A control board on a forestry head has to survive rain, pressure washing and constant shaking; its housing is needed 40 times a year. The board measures 128 x 78 x 1.6 mm with its corners rounded to 6 mm, has parts on both sides, and is held by four M3 screws at 118 x 64 mm. A flat lid of 150 x 100 mm closes the housing over a 1.5 mm rubber gasket, with ten M4 screws: four along each long side over 140 mm, and one more midway along each short side, the rows 90 mm apart. The lid carries four M12 sockets, whose tails reach 15 mm below it. The housing stands on a steel plate with four tapped M6 holes at 166 x 70 mm. The space there is 116 mm wide, 250 mm long and 55 mm deep under the lid.

A gasket seals only on a flat, stiff rim, so I mill the box from one block of 6061 and anodise it. At 40 a year a casting tool would never pay, and a folded box would have seams to seal.

The walls are 9 mm thick. That gives the gasket a wide seat and lets the M4 threads stand in solid metal, outside the sealed room.

The pocket is 132 x 82 mm, 2 mm clear of the board all round. Its floor has two levels. Ledges 10 mm up carry the board's ends and take the M3 threads; between them the floor drops to 5 mm, which leaves 5 mm for the parts on the underside. Above the board 28 mm remain for tall parts and the sockets' tails.

A foot 6 mm thick and 182 mm long reaches past both ends, so the M6 screws stay outside the seal and can be reached with the lid on.

The model, in CadQuery:

```python
"""Module box."""

import math
import cadquery as cq

CLEAR = {3: 3.4, 4: 4.5, 5: 5.5, 6: 6.6, 8: 9, 10: 11, 12: 13.5, 16: 17.5}
PITCH = {3: 0.5, 4: 0.7, 5: 0.8, 6: 1, 8: 1.25, 10: 1.5, 12: 1.75, 16: 2}
BOX = (150, 100, 40)
BOX_WALL = 9
BOX_FLOOR = 5
BOX_LEDGE = (108, 10)
BOX_FOOT = (182, 6)
BOX_SCREWS, LID_SCREWS, BOARD_SCREWS = (166, 70), (140, 90), (118, 64)
LID_PITCHES = (3, 2)  # between the lid's screws, along and across


def grid(size):
    return [(x * size[0] / 2, y * size[1] / 2) for x in (-1, 1) for y in (-1, 1)]


def rounded_block(length, width, height, radius):
    return cq.Workplane("XY").box(length, width, height, centered=(True, True, False)).edges("|Z").fillet(radius)


def tapped(centres, top, size, depth):
    """Blind threads down from the height top; their core is drilled three pitches deeper."""
    pitch = PITCH[size]
    core = round(size - pitch, 1) / 2
    drilled = depth + 3 * pitch
    thread = (
        cq.Workplane("XZ")
        .polyline([
            (0, 0),
            (size / 2, 0),
            (size / 2, -depth),
            (core, -depth),
            (core, -drilled),
            (0, -drilled - core / math.tan(math.radians(59))),
        ])
        .close()
        .revolve(360, (0, 0, 0), (0, 1, 0))
        .val()
    )
    return cq.Workplane("XY", origin=(0, 0, top)).pushPoints(centres).eachpoint(lambda loc: thread.moved(loc))


BOX_ROOM = BOX[0] - 2 * BOX_WALL, BOX[1] - 2 * BOX_WALL
LID_HOLES = [(LID_SCREWS[0] * (i / LID_PITCHES[0] - 0.5), LID_SCREWS[1] * (k / LID_PITCHES[1] - 0.5)) for i in range(LID_PITCHES[0] + 1) for k in range(LID_PITCHES[1] + 1)
             if i in (0, LID_PITCHES[0]) or k in (0, LID_PITCHES[1])]

box = (
    rounded_block(BOX_FOOT[0], BOX[1], BOX_FOOT[1], 6)
    .faces(">Z")
    .workplane(origin=(0, 0, 0))
    .pushPoints(grid(BOX_SCREWS))
    .hole(CLEAR[6])
    .union(rounded_block(*BOX, 6))
)
for length, floor in (BOX_ROOM[0], BOX_LEDGE[1]), (BOX_LEDGE[0], BOX_FLOOR):
    box = box.cut(rounded_block(length, BOX_ROOM[1], BOX[2], 7).translate((0, 0, floor)))
box = box.cut(tapped(LID_HOLES, BOX[2], 4, 9))
box = box.cut(tapped(grid(BOARD_SCREWS), BOX_LEDGE[1], 3, 6))

result = box
```
